A small robot's gearbox saves an axle by letting one reduction gear turn freely on the 5.4 mm nylon output shaft, which itself turns the same way at 90 rpm. Heights are from the gearbox's middle: a 12-tooth nylon pinion (module 0.5, 20°, shift +0.3), 11.95 mm away and reaching from -3.3 to 1.0, drives this gear at 3:1 with up to 3.8 N mm at 1,340 rpm, and this gear drives a 30-tooth gear on that same axis, at 3.8 to 5.2, at 5:3. It rests on a half collar of 3.9 mm radius at -1.4, has the output gear's face above it at 5.7, and must pass over other teeth that reach -2.15. The parts are greased, and 40,000 are needed a year.

Ratios of 3:1 and 5:3 give a 36-tooth wheel and an 18-tooth pinion. I mould them together in acetal, which runs well on the nylon shaft and against the nylon driving pinion.

The wheel takes a shift of -0.3 to match its partner's +0.3. It is 1.9 mm wide, from -1.3 to 0.6, which leaves 0.85 mm over the teeth below. The gate goes on its underside at 6 mm radius, outside the collar, where that gap has room for the stub.

The pinion is 5 mm long although its mesh is only 1.4 mm wide. Its upper end at 5.6 also spaces the output gear, with 0.1 mm of play there and 0.1 mm at the collar. The bore is 5.6 mm, 0.2 mm over the shaft, and leaves 1.0 mm of wall under the pinion's teeth.

The model, in CadQuery:

```python
"""Idler gear. It turns freely on the output shaft."""

import math
import cadquery as cq

SHAFT_D = 5.4
RUN = 0.2
MODULE, PRESSURE_ANGLE, BACKLASH, SHIFT = 0.5, 20, 0.1, 0.3
ADDENDUM, DEDENDUM = 1.1, 1.35  # long teeth keep the contact ratio over 1 with the play of the moulded bores
LARGE_TEETH = 36
IDLER_TEETH = 18
IDLER_LEVELS = (-1.3, 0.6, 5.6)  # wheel, pinion, top


def polar(radius, angle):
    return radius * math.cos(angle), radius * math.sin(angle)


def tooth_angle(teeth, shift, radius):
    """Half the angle that an involute tooth takes at that radius, without backlash."""
    pressure = math.radians(PRESSURE_ANGLE)
    local = math.acos(min(1, MODULE * teeth / 2 * math.cos(pressure) / radius))
    return (math.pi / 2 + 2 * shift * math.tan(pressure)) / teeth + math.tan(pressure) - pressure - math.tan(local) + local


def spur(teeth, bottom, top, shift=0.0):
    """An involute gear with a tooth on +X."""
    pitch = MODULE * teeth / 2
    root, tip = pitch + MODULE * (shift - DEDENDUM), pitch + MODULE * min(shift + ADDENDUM, SHIFT + 1)  # the limit keeps a land on pinions shifted by +0.3; neither gear here reaches it
    start = max(root, pitch * math.cos(math.radians(PRESSURE_ANGLE)))
    flank = [(r, tooth_angle(teeth, shift, r) - BACKLASH / 4 / pitch) for r in (start, (start + tip) / 2, tip)]
    step, foot = 2 * math.pi / teeth, flank[0][1]
    gear = cq.Workplane("XY", origin=(0, 0, bottom)).moveTo(*polar(root, foot - step))
    for k in range(teeth):
        at = k * step
        rise = [polar(r, at - half) for r, half in flank]
        fall = [polar(r, at + half) for r, half in reversed(flank)]
        gear = gear.lineTo(*polar(root, at - foot))
        if start > root:
            gear = gear.lineTo(*rise[0])
        gear = gear.threePointArc(*rise[1:]).lineTo(*fall[0]).threePointArc(*fall[1:])
        if start > root:
            gear = gear.lineTo(*polar(root, at + foot))
    return gear.close().extrude(top - bottom)


wheel, pinion, top = IDLER_LEVELS
result = (
    spur(LARGE_TEETH, wheel, pinion, -SHIFT)
    .union(spur(IDLER_TEETH, pinion, top))
    .faces(">Z")
    .workplane(origin=(0, 0, 0))
    .hole(SHAFT_D + RUN)
)
```
